Two small motors have to be held at the tail of a model airplane, on the end of its spine. Datum: the spine's axis, 10 mm ahead of its rear end; x sideways, y aft, z up; mm.

- Spine: 2 square tube ending at y 10. Four 0.38 leads come out of its bore, two for each motor.
- Motors: cans 6.0 in diameter and 14 long, axes at x ±19, z 2.5, front face at y 5.1. The leads join at the front face.
- Propellers sweep 35 in diameter from y 19.9 aft.
- A separate cover, 30 wide, closes the leads' way from below between y 10.4 and 14.4, flush with z −1.7.
- Foam wing below: top at z −2, with a hole 4 wide from y 0 to 6.
- Loads: thrust 0.15 N forward on each motor; 15 N forward when a propeller is pressed on; 5 N down on one motor in a hard landing.
- 50,000 a year, as light as possible.

The landing load bends the arm at the spine by 5 x 17.2 = 86 N·mm. A flat plate of equal stiffness would be about 2 mm thick, so a 1.1 mm web turns up into a ramp at 45°, giving a section 5 mm high. This section is lopsided, so the arm also bends sideways; that leaves a modulus of about 3.7 mm³ and a stress near 23 MPa, which moulded nylon bears. Gussets tie web and ramp together.

Each motor is pressed into a 7.5 mm sleeve on three crush ribs, up to a shoulder. Thrust and the 15 N press both push it home. The sleeve's front is closed by a 0.6 mm cap, with 1 mm of room for the leads to turn.

The leads leave the spine, run outward under the ramp and go forward in a groove beside each can. The spine's socket is 10 mm deep, with a glue gap and eight crush ribs that set the motors level. A thin keel drops into the wing's hole.

Two slides from the rear form the motor seats, and one from the front forms the socket and caps.

The part in build123d (millimetres):

```python
"""Motor carrier."""

from functools import cache
from math import cos, radians, sin, tan
from build123d import *

DRAFT = 1  # degrees, on the pedestals' walls; the ledges, keel and grooves take 0.6 of it
LOW = (Align.CENTER, Align.CENTER, Align.MIN)
BORE_PLAY, RIB_R, RIB_GRIP = 0.06, 0.4, 0.2
SPINE_W = 2
SPINE_REAR = 204
SOCKET_W = SPINE_W + 0.2  # with the glue gap
SOCKET_OUT = 3.6
SOCKET_LEAD = 0.25
SOCKET_WIRE_D = 1.4
SOCKET_RIB_AT, SOCKET_RIB_R, SOCKET_GRIP = 0.55, 0.3, 0.08  # two crush ribs on each flat centre and clock the spine
CARRIER_Y, CARRIER_L = 194, 14.4
MOTOR_X, MOTOR_Z = 19, 2.5
WEB_Z, WEB_T, WEB_BLEND = -1.7, 1.1, 1.6
RAMP_FOOT, RAMP_TOP = 10.4, 3.3  # the ramp rises aft at 45 degrees
SLEEVE_D, SLEEVE_FRONT, SLEEVE_CAP, SLEEVE_EDGE_R, SLEEVE_MOUTH_R = 7.5, 3.5, 0.6, 0.5, 0.3
PEDESTAL_X = 14.8
GUSSETS = [(6.1, 4.5, 1.8), (10.7, 4.5, 1.8)]  # place, start, height on the ramp
GUSSET_T = 0.7
LEDGE_X, LEDGE_FRONT, LEDGE_TOP = 14, 7.5, 2.2  # the flat step beside each sleeve, over the way of its leads
KEEL_L, KEEL_Z, KEEL_T = 5, -5.7, 0.9
GROOVE_D, GROOVE_R, GROOVE_ANGLE = 1.5, 3.25, 35  # way of the leads along the can
GROOVE_RUNOUT = 0.9  # the groove's blind end slopes with the leads' bend, and leaves a full wall at the sleeve's front corner
MOTOR_D = 6
MOTOR_L = 14
MOTOR_Y = 213.1


def across(half, station, round_ends=0):
    """A section square to the spine, from its half on +x."""
    with BuildSketch(Plane.XZ.offset(-station)) as section:
        Polygon(*half, *[(-x, z) for x, z in reversed(half)], align=None)
        if round_ends:
            fillet(section.vertices().filter_by(lambda v: abs(v.Y - half[-1][1]) < 1e-6), round_ends)
    return section.sketch


def sideways(profile, width, x=0):
    """A side profile (station, height), drawn out across the airplane."""
    with BuildPart() as prism:
        with BuildSketch(Plane.YZ.offset(x - width / 2)):
            Polygon(*profile, align=None)
        extrude(amount=width, dir=(1, 0, 0))
    return prism.part


def tapered(x, y, width, length, root, end):
    """A rib or block that narrows, by 0.6 of the draft on each side, from the height of its root to that of its end."""
    with BuildPart() as block:
        for z, less in ((root, 0), (end, 2 * abs(end - root) * tan(radians(DRAFT * 0.6)))):
            with BuildSketch(Plane.XY.offset(z)), Locations((x, y)):
                Rectangle(width - less, length - less)
        loft()
    return block.part


def turned(profile):
    """A round part from its profile (radius, height)."""
    with BuildPart() as part:
        with BuildSketch(Plane.XZ):
            Polygon(*profile, align=None)
        revolve(axis=Axis.Z)
    return part.part


def ribbed_bore(mouth, d, depth, grip=RIB_GRIP):
    """The room of a press fit for a shaft of diameter d, from the plane of its mouth inward: a straight bore with a lead-in and three crush ribs."""
    radius, rib_at = (d + BORE_PLAY) / 2, (d - grip) / 2 + RIB_R
    with BuildPart() as bore:
        Cylinder(radius, depth, align=LOW)
        with PolarLocations(rib_at, 3, 60):
            Cylinder(RIB_R, depth, align=LOW, mode=Mode.SUBTRACT)
        Cone(radius + 0.15, (d - grip) / 2 - 0.05, 0.6, align=LOW)
    return mouth * bore.part


def spine_socket(mouth, bottom, wire_to):
    """The square socket of the spine, with its lead-in, its crush ribs and the hole for the leads beyond its shoulder."""
    way = 1 if bottom > mouth else -1
    with BuildPart() as hole:
        with BuildSketch(Plane.XZ.offset(-mouth + way)):
            Rectangle(SOCKET_W + 2 * SOCKET_LEAD, SOCKET_W + 2 * SOCKET_LEAD)
        with BuildSketch(Plane.XZ.offset(-mouth)):
            Rectangle(SOCKET_W + 2 * SOCKET_LEAD, SOCKET_W + 2 * SOCKET_LEAD)
        for station in (mouth + way * SOCKET_LEAD, bottom):
            with BuildSketch(Plane.XZ.offset(-station)):
                Rectangle(SOCKET_W, SOCKET_W)
        loft(ruled=True)
        rib_at, rib_l = (SPINE_W - SOCKET_GRIP) / 2 + SOCKET_RIB_R, abs(bottom - mouth) - 2 * SOCKET_LEAD
        rib = turned([(0, 0), (SOCKET_RIB_R, 0), (SOCKET_RIB_R, rib_l - 0.5), (SOCKET_RIB_R / 3, rib_l), (0, rib_l)])
        with Locations(Plane((0, bottom, 0), x_dir=(1, 0, 0), z_dir=(0, -way, 0))), PolarLocations(rib_at, 4), Locations((0, -SOCKET_RIB_AT), (0, SOCKET_RIB_AT)):
            add(rib, mode=Mode.SUBTRACT)
        with Locations((0, (bottom + wire_to) / 2, 0)):
            Cylinder(SOCKET_WIRE_D / 2, abs(wire_to - bottom), rotation=(90, 0, 0))
    return hole.part


WEB_TOP = WEB_Z + WEB_T
RAMP_UNDER_TOP = WEB_Z + CARRIER_L - RAMP_FOOT
MOTOR_SEAT = MOTOR_Y - MOTOR_L - CARRIER_Y
CARRIER_SOCKET = (0, SPINE_REAR - CARRIER_Y, RAMP_FOOT + 2.6)


def ramp_station(z):
    """Where the ramp's upper face reaches that height."""
    return CARRIER_L - (RAMP_TOP - z)


def groove_place(side, radius, aside=0):
    """x and z of a place on the line from a motor's axis through the groove of its leads."""
    a = radians(GROOVE_ANGLE)
    return side * (MOTOR_X - radius * cos(a) - aside * sin(a)), MOTOR_Z - radius * sin(a) + aside * cos(a)


@cache
def motor_pocket(side):
    """The seat of a motor, the room for its leads ahead of it, and their groove."""
    floor = SLEEVE_FRONT + SLEEVE_CAP
    depth, (groove_x, groove_z) = CARRIER_L - floor, groove_place(side, 1)
    mouth = Plane((side * MOTOR_X, CARRIER_L, MOTOR_Z), x_dir=(groove_x - side * MOTOR_X, 0, groove_z - MOTOR_Z), z_dir=(0, -1, 0))
    with BuildPart() as pocket:
        add(ribbed_bore(mouth, MOTOR_D, CARRIER_L - MOTOR_SEAT))
        with Locations(mouth):
            Cylinder(MOTOR_D / 2 - 0.5, depth, align=LOW)
        for station, reach in ((floor, GROOVE_R - GROOVE_RUNOUT), (floor + GROOVE_RUNOUT, GROOVE_R), (CARRIER_L, GROOVE_R)):
            less = 2 * (CARRIER_L - station) * tan(radians(DRAFT * 0.6))
            with BuildSketch(Plane.XZ.offset(-station)):
                SlotArc(Edge.make_line(groove_place(side, 1), groove_place(side, reach)), GROOVE_D - less)
        loft(ruled=True)
    return pocket.part


@cache
def make_carrier():
    under_ramp = [(RAMP_FOOT, WEB_Z), (CARRIER_L, RAMP_UNDER_TOP)]
    above_ramp = Plane((0, RAMP_FOOT - 0.4, WEB_Z), z_dir=(0, -1, 1))
    with BuildPart() as carrier:
        add(sideways([(0, WEB_Z), *under_ramp, (CARRIER_L, RAMP_TOP), (ramp_station(WEB_TOP), WEB_TOP), (0, WEB_TOP)], 2 * MOTOR_X))
        with BuildSketch(Plane.XY.offset(WEB_Z)):  # the web's swept front edge
            half = [(SOCKET_OUT / 2, 0), (PEDESTAL_X, SLEEVE_FRONT + SLEEVE_EDGE_R), (MOTOR_X, SLEEVE_FRONT + SLEEVE_EDGE_R), (MOTOR_X, CARRIER_L)]
            Polygon(*half, *[(-x, y) for x, y in reversed(half)], align=None)
        extrude(amount=RAMP_TOP - WEB_Z, mode=Mode.INTERSECT)
        top = SOCKET_OUT / 2
        add(sideways([(0, WEB_Z), under_ramp[0], (ramp_station(top) + 0.4, top), (0, top)], SOCKET_OUT))
        for side in (-1, 1):
            for x, start, high in GUSSETS:
                add(sideways([(start, WEB_TOP - 0.2), (RAMP_FOOT, WEB_TOP - 0.2), (ramp_station(high) + 0.4, high), (ramp_station(high), high), (start, WEB_TOP)], GUSSET_T, side * x))
            add(tapered(side * (LEDGE_X + 1.5), (LEDGE_FRONT + CARRIER_L) / 2, 3, CARRIER_L - LEDGE_FRONT, WEB_TOP - 0.2, LEDGE_TOP).split(above_ramp))
            with BuildPart(mode=Mode.PRIVATE) as pedestal:
                extrude(across([(MOTOR_X, WEB_Z), (MOTOR_X, MOTOR_Z - 0.3)], SLEEVE_FRONT + SLEEVE_EDGE_R), amount=CARRIER_L, dir=(0, 1, 0))
                split(bisect_by=Plane((side * PEDESTAL_X, 0, WEB_TOP), z_dir=(side, 0, -tan(radians(DRAFT)))))
                split(bisect_by=Plane((0, RAMP_FOOT, WEB_Z), z_dir=(0, -1, 1)))
            add(pedestal.part)
            with BuildSketch(Plane.XZ.offset(-SLEEVE_FRONT - SLEEVE_EDGE_R)):  # blends the pedestal into the web
                Polygon(*[(side * (PEDESTAL_X + x), WEB_TOP + z) for x, z in ((-WEB_BLEND, 0), (-WEB_BLEND, -0.2), (0.3, -0.2), (0.3, WEB_BLEND + 0.3))][::side], align=None)
            extrude(amount=RAMP_FOOT - SLEEVE_FRONT, dir=(0, 1, 0))
            with BuildPart(mode=Mode.PRIVATE) as sleeve:
                with Locations(Plane((side * MOTOR_X, SLEEVE_FRONT, MOTOR_Z), x_dir=(0, 0, -1), z_dir=(0, 1, 0))):
                    Cylinder(SLEEVE_D / 2, CARRIER_L - SLEEVE_FRONT, align=LOW)
                fillet(sleeve.faces().sort_by(Axis.Y)[0].edges(), SLEEVE_EDGE_R - 0.05)
                fillet(sleeve.faces().sort_by(Axis.Y)[-1].edges(), SLEEVE_MOUTH_R)
            add(sleeve.part)
            add(motor_pocket(side), mode=Mode.SUBTRACT)
        add(tapered(0, 0.5 + KEEL_L / 2, KEEL_T, KEEL_L, WEB_Z, KEEL_Z))
        add(spine_socket(*CARRIER_SOCKET), mode=Mode.SUBTRACT)
    return carrier.part


result = make_carrier()
```
